- Cross-frame in the long box body of an outdoor rover. It holds four lengthwise tubes square to each other, and lets cables and cooling air through.
- Datum: the body's centreline at mid-height. The tubes are 25 mm square, with centres 122.5 mm to each side and 70 mm up and down. Their outer faces bound 270 × 165 mm, and the frame must end flush with them.
- One M5 screw comes sideways through the middle of each tube and reaches up to 12 mm beyond it.
- A cable loom runs along each side, 99 to 114 mm from the centreline and 20 to 43 mm above the datum. Two 6 mm harnesses a side pass within 35 mm of the centreline, down to 16 mm below it. The opening's edge gets a 1.5 mm lining.
- A knocked wheel pulls or pushes 1.2 kN at each screw.
- Six are needed a year.

The screws enter through the edge, so they set the thickness. An 8 mm plate leaves 1.5 mm of metal on each side of an M5 thread. The threads are 14 mm deep, for screws that reach 12.

I cut the outline by laser from 6061-T6 and drill and tap its edge where each tube sits. Square notches of 25 mm take the tubes, so the plate ends flush at 270 × 165 mm.

The looms lie far out, so the window is 236 mm wide. It reaches 118 mm from the centreline, which leaves 2.5 mm beside the loom after the lining. The topmost leads, 4 mm thick and centred 40.5 mm up, have 1.5 mm above them. The outer one, centred 112 mm out, comes closest: the rounded corner leaves it 0.1 mm, so it may rest on the lining. The window is 90 mm high, with 10 mm corners that the lining can follow. That leaves 17 mm uprights at the sides and 37 mm of plate above. There 1.2 kN gives 1,200 / (37 × 8) = 4 MPa. The screw sits 6 mm above the middle of that strip, so bending adds 1,200 × 6 / (8 × 37² / 6) = 4 MPa. The sum is 8 MPa against a yield of 240, so the window costs no strength that matters. The narrowest bridge, between window and notch, is about 12 mm.

The model, in build123d:

```python
"""Bulkhead, drawn lying: x runs across the body from its centreline, y is the height above the ground.

The brief's datum, the body's mid-height, is at y = 334.5.
"""

from collections import defaultdict, namedtuple
from build123d import *

HALF_W = 135
DECK_Z = 420
DECK_T = 3
PLATE_T = 8
RAIL = 25
FRAME_LOW, FRAME_HIGH = 252, DECK_Z - DECK_T
RAIL_Y, RAIL_LOW, RAIL_HIGH = HALF_W - RAIL / 2, FRAME_LOW + RAIL / 2, FRAME_HIGH - RAIL / 2
WINDOW = (236, 90)
WINDOW_Z = 335
PITCH = {3: 0.5, 4: 0.7, 5: 0.8, 6: 1, 8: 1.25, 10: 1.5, 12: 1.5}
STANDING = (Align.CENTER, Align.CENTER, Align.MIN)
Bore = namedtuple("Bore", "at along d depth tap through sink ream", defaults=(0, False, 0, False))


def tapped(at, along, m, depth, through=False):
    """A thread of that depth; a blind one is drilled three pitches deeper."""
    return Bore(at, along, m - PITCH[m], depth if through else depth + 3 * PITCH[m], depth, through)


def thread_size(hole):
    return next(m for m in PITCH if abs(m - PITCH[m] - hole.d) < 0.01)


def drill(holes):
    """Cuts the holes from the part being built: drilled, tapped and countersunk."""
    kinds = defaultdict(list)
    for hole in holes:
        kinds[hole._replace(at=None, along=None)].append(Plane(hole.at, z_dir=hole.along).location)
    for hole, mouths in kinds.items():
        with Locations(*mouths):
            if hole.tap < hole.depth:
                Cylinder(hole.d / 2, hole.depth, align=STANDING, mode=Mode.SUBTRACT)
            if hole.tap:
                Cylinder(thread_size(hole) / 2, hole.tap, align=STANDING, mode=Mode.SUBTRACT)
            if hole.sink:
                Cone(hole.sink / 2, hole.d / 2, (hole.sink - hole.d) / 2, align=STANDING, mode=Mode.SUBTRACT)


def edge_holes(level):
    return [tapped((s * (HALF_W - RAIL), z, level), (-s, 0, 0), 5, 14) for s in (-1, 1) for z in (RAIL_LOW, RAIL_HIGH)]


BULKHEAD_HOLES = edge_holes(PLATE_T / 2)


def bulkhead_outline(window):
    with BuildSketch() as outline:
        with Locations((0, (FRAME_LOW + FRAME_HIGH) / 2)):
            Rectangle(2 * HALF_W, FRAME_HIGH - FRAME_LOW)
            with GridLocations(2 * RAIL_Y, RAIL_HIGH - RAIL_LOW, 2, 2):
                Rectangle(RAIL, RAIL, mode=Mode.SUBTRACT)
        with Locations((0, WINDOW_Z)):
            RectangleRounded(*window, 10, mode=Mode.SUBTRACT)
    return outline.sketch


with BuildPart() as plate:
    extrude(bulkhead_outline(WINDOW), PLATE_T)
    drill(BULKHEAD_HOLES)

result = plate.part
```
